- Shields an inertial unit and its lead from rain and knocks, on a shelf round a robot's mast.
- Datum: centre of the shelf's top face. The shelf is 162 x 72 mm.
- The mast, 50.8 mm square with 6.35 mm corner radii, passes up through the centre.
- Inertial unit: 30 x 28 x 20 mm high, centred 45 mm to the right.
- The unit's lead, 3 mm thick, comes up through a 20 mm hole, 58 mm to the left, and passes round the mast to the unit.
- Screw holes in the shelf: M4 clearance at (58, −23) and (−58, 23) mm. Screws come from below and stand 6.5 mm proud.
- Side plates close both ends of the shelf. A crossbar lies 115 mm up.
- It slides on over the mast's top before the crossbar is fitted.
- Must not disturb satellite or radio signals. Two a year.

Two a year rule out a mould, and radio signals rule out metal. The cowl is printed in PA12 powder and dyed black. The process needs no draft or supports, so the hollow tapering shape costs nothing extra.

The foot is 158 x 70 mm, which leaves 2 mm at each side plate. The walls, 2.5 mm thick along the sides and 3.25 mm at the foot of the ends, draw in to 62 x 60 mm at 98 mm high, so water runs off and the crossbar stays clear. The wide lower part leaves room for the unit on one side, and for its lead on the other and round the mast.

A 51.6 mm square opening fits round the mast with 0.4 mm on each side. It sheds rain but is no seal, so the unit must tolerate damp.

Two bosses, 12 mm high, grow from the side walls over the screw holes. Each has a 5 mm hole for an M4 insert, since threads in nylon wear when the cowl is taken off often.

The part in FreeCAD (millimetres):

```python
"""Mast cowl."""

import FreeCAD as App
import Part
from FreeCAD import Vector

Z = Vector(0, 0, 1)
BOTH = (1, -1)

POST = 50.8
POST_R = 6.35
TRUNK_X = 58
COWL_ROWS, COWL_WALL = [(0, 158, 70), (45, 136, 68), (80, 92, 64), (98, 62, 60)], 2.5  # height, length, width
COWL_HOLES = [(s * TRUNK_X, -s * 23) for s in BOTH]


def outline(w, h, r, z, at=(0, 0)):
    """A rectangle with corner radius r, centred on at, at height z."""
    x, y = at
    a, b = w / 2, h / 2
    corners = [(a - r, b - r), (r - a, b - r), (r - a, r - b), (a - r, r - b)]
    arcs = [
        Part.makeCircle(r, Vector(x + cx, y + cy, z), Z, 90 * i, 90 * (i + 1))
        for i, (cx, cy) in enumerate(corners)
    ]
    edges = []
    for i, arc in enumerate(arcs):
        following = arcs[(i + 1) % 4]
        start = arc.valueAt(arc.LastParameter)
        end = following.valueAt(following.FirstParameter)
        edges += [arc, Part.makeLine(start, end)]
    return Part.Wire(edges)


def prism(w, h, z0, z1, r, at=(0, 0)):
    """A rectangle with corner radius r, run from z0 to z1."""
    return Part.Face(outline(w, h, r, z0, at)).extrude(Vector(0, 0, z1 - z0))


def shell_body(wall):
    """The cowl's outer form, drawn in by the wall; the underside stays open."""
    rows = []
    for z, length, width in COWL_ROWS:
        top = z == COWL_ROWS[-1][0]
        rows.append(outline(length - 2.6 * wall, width - 2 * wall, 11 - wall, z - wall * top))
    return Part.makeLoft(rows, True, False, False, 8)


# The screw lugs are left standing in the cavity
lugs = [prism(12, 16, 0, 12, 2, (x, y + 2.5 * y / abs(y))) for x, y in COWL_HOLES]
cavity = shell_body(COWL_WALL)
for lug in lugs:
    cavity = cavity.cut(lug)

cowl = shell_body(0).cut(cavity)
for x, y in COWL_HOLES:
    cowl = cowl.cut(Part.makeCylinder(5 / 2, 12, Vector(x, y, 0), Z))
cowl = cowl.cut(prism(POST + 0.8, POST + 0.8, 50, 120, POST_R))

result = cowl
Part.show(result)
```
